- Filling opening of a drone's 21 L spray tank; 200 a year.
- The tank is HDPE with a 3 mm wall. It has a 70 mm round hole in a flat area about 100 mm across, leaning 25° forward.
- The joint must be tight for good, without a gasket.
- The cap has an M80 × 3 internal thread, and a sponge gasket that seals on the neck's top face, 26 mm above the tank's skin. The cap's skirt comes down to 8 mm above the skin and is 92 mm across.
- A strainer basket hangs inside. Its body is 61.2 mm across at the top, and its rim 65.4 mm across and 1.7 mm thick. The rim must not lift the gasket.
- Crop chemicals, sunlight, and knocks from cans.

A permanent joint to an HDPE tank means welding, and only HDPE welds well to it. So the neck is HDPE too, turned from thick tube; 200 a year would not repay a mould for a threaded part.

A 90 mm flange, 4 mm thick, lies on the tank's flat and gives the weld its area. Below it a spigot of 69.8 mm enters the 70 mm hole and centres the neck while it is spun to weld it. The spigot reaches 6 mm down, through the 3 mm wall.

The thread runs from 9 to 26 mm above the skin. Under it the neck is relieved to 76 mm, which gives the threading tool room to run out and the cap room to come down.

The bore is 62 mm, just over the strainer's body. At the top a recess 66 mm across and 2 mm deep takes the 1.7 mm rim, which lies below the face where the gasket seals.

The model, in build123d:

```python
"""Filler neck."""

import math
from build123d import *

NECK = [(31, -6), (34.4, -6), (34.9, -5.5), (34.9, 0), (45, 0), (45, 4), (38, 4), (38, 9), (40, 11), (40, 24), (38, 26), (33, 26), (33, 24), (31, 24)]


def outline(points):
    """A flat face through corners (u, v) or (u, v, radius)."""
    if sum(a[0] * b[1] - b[0] * a[1] for a, b in zip(points, [*points[1:], points[0]])) < 0:
        points = points[::-1]
    face = Face(Wire.make_polygon([(p[0], p[1], 0) for p in points]))
    for u, v, radius in [p for p in points if len(p) > 2 and p[2]]:
        face = face.fillet_2d(radius, [min(face.vertices(), key=lambda corner: math.hypot(corner.X - u, corner.Y - v))])
    return face


def turned(profile):
    revolve(Plane.XZ * outline(profile), Axis.Z)


with BuildPart() as neck:
    turned(NECK)

result = neck.part
```
